- Carries a switch cam on the shaft of a limit switch box and lets a fitter reset its angle by hand.
- Shaft: 12 mm across, with two flats 9.5 mm apart. The hub's place on the flats is 4 mm long, between a shoulder and a clip.
- Cam: its underside has a recess 2.2 mm deep with 96 V-shaped teeth, 22.2 mm across their outer points. The cam is 26 mm across at its smallest and needs a flat seat.
- A spring holds the cam down. To reset it, the fitter slides it off the teeth, turns it and lets go.
- The cam must not shift on the shaft, as it sets where the switch trips.
- Dry, inside a closed box. Two to a box, 10,000 a year.

The hub must be tight on the shaft and toothed for the cam. Fine teeth cost nothing extra once they are in a mould, so it is moulded in acetal, which lets the cam slide on and off without sticking.

It is 4 mm high to fill the space between shoulder and clip. The lower 2 mm is a plain disc 24 mm across, the cam's seat. The upper 2 mm carries the 96 teeth, 22 mm across, which gives steps of 3.75 degrees. They end 0.2 mm short of the recess's floor, so the cam rests on the disc and not on the tooth ends.

The socket is 11.94 mm across and 9.44 mm between flats, 0.06 mm under the shaft, so that the hub has no play there. The teeth keep a little, as the cam must slide on and off: its recess is 0.1 mm larger all round, which lets the cam turn about 0.4 degrees either way. The trip point can shift by as much, a tenth of a step, so the part as drawn misses the need that the cam must not shift. The hub can stay, but the spring between the two cams must change: with its ends hooked into the cams and wound up, it also turns each cam against one side of its teeth. It must turn them harder than the switch's roller can push them back. One end of the socket has a 0.3 mm chamfer.

The part in CadQuery (millimetres):

```python
"""Spline hub."""

from math import cos, pi, sin
import cadquery as cq

SHAFT_BODY_D = 12
SHAFT_AF = 9.5
SPLINE_D = 22
SPLINE_H = 4
SPLINES = 96
TRIP_R = 13


def polar(r, a):
    return r * cos(a), r * sin(a)


def flatted(d, x, y, h):
    """A round bar cut down to flats x and y apart."""
    bar = cq.Workplane("XY").circle(d / 2).extrude(h)
    return bar.intersect(cq.Workplane("XY").box(x, y, h, centered=(True, True, False)))


def serration(d, h):
    points = [polar(d / 2 - 0.5 * (k % 2), k * pi / SPLINES) for k in range(2 * SPLINES)]
    return cq.Workplane("XY").polyline(points).close().extrude(h)


result = (
    cq.Workplane("XY")
    .circle(TRIP_R - 1)
    .extrude(2)
    .union(serration(SPLINE_D, SPLINE_H))
    .cut(flatted(SHAFT_BODY_D - 0.06, SHAFT_AF - 0.06, 20, SPLINE_H))
    # top rim of the bore
    .edges(cq.selectors.BoxSelector((-7, -7, SPLINE_H - 0.1), (7, 7, SPLINE_H + 0.1), boundingbox=True))
    .chamfer(0.3)
)
```
